A rover has a folding panel on two hinge posts that stand on its 1.5 mm deck. The deck alone is too thin for them, so each post needs a support underneath, between the two rails of a welded frame, 283 mm apart at their inner edges. Measured from the middle between the rails, the post's two M4 screws come down at 88.5 and 134.5 mm, both on the same side.

The hinge's friction puts 4.5 N m on the post, tipping it along the line of its screws. Once the deck is riveted on, it is hard to get a spanner underneath. The top must lie flush with the rails. We need four a year.

The post's 4.5 N m acts on screws 46 mm apart, so each pulls or pushes with about 98 N. That would dish the deck. A 25 x 25 x 3 mm angle of 6063-T6 takes it instead: the flat leg lies against the deck and the other hangs down as a stiffener. Even 98 N at the inner screw, 53 mm from the rail, bends the angle with less than 5.2 N m, or 11 MPa.

Since a spanner hardly reaches in, the threads are captive. Two 5.4 mm holes, 14 mm from the corner, take M4 clinch nuts pressed in from below. The outer hole lies 7 mm from the bearer's end, close to the weld. So the angle is sawn to 283 mm and welded in first, then drilled, and the nuts go in last. There are no rivet holes, as the deck is held at its edges.

The model, in OpenSCAD:

```openscad
// Hinge bearer, drawn upside down: z = 0 is the face that lies against the deck, and the leg that hangs down points up. x counts from the middle between the rails.

$fn = 96;
eps = 0.01;

SHEET = 1.5;
CLINCH = 5.4;  // self-clinching M4 nut: shank
BODY_W = 336;  // width
ANGLE = 25;
ANGLE_T = 3;
GAUGE = 14;
HINGE_Y = -114;
POST_HOLES = 46;
NECK_BACK = 16;
KNUCKLE_R = 11;
FRAME_Y = BODY_W / 2 - SHEET;
CROSS_L = 2 * (FRAME_Y - ANGLE);
POST_Y = (NECK_BACK - KNUCKLE_R) / 2;
POST_SCREWS = [for (way = [-1, 1]) HINGE_Y + POST_Y + way * POST_HOLES / 2];

module angle(length) {
    rotate([90, 0, 90])
        linear_extrude(length, center = true)
            union() {
                square([ANGLE, ANGLE_T]);
                square([ANGLE_T, ANGLE]);
            }
}

difference() {
    angle(CROSS_L);
    for (x = POST_SCREWS)
        translate([x, GAUGE, -eps])
            cylinder(d = CLINCH, h = ANGLE_T + 2 * eps);
}
```
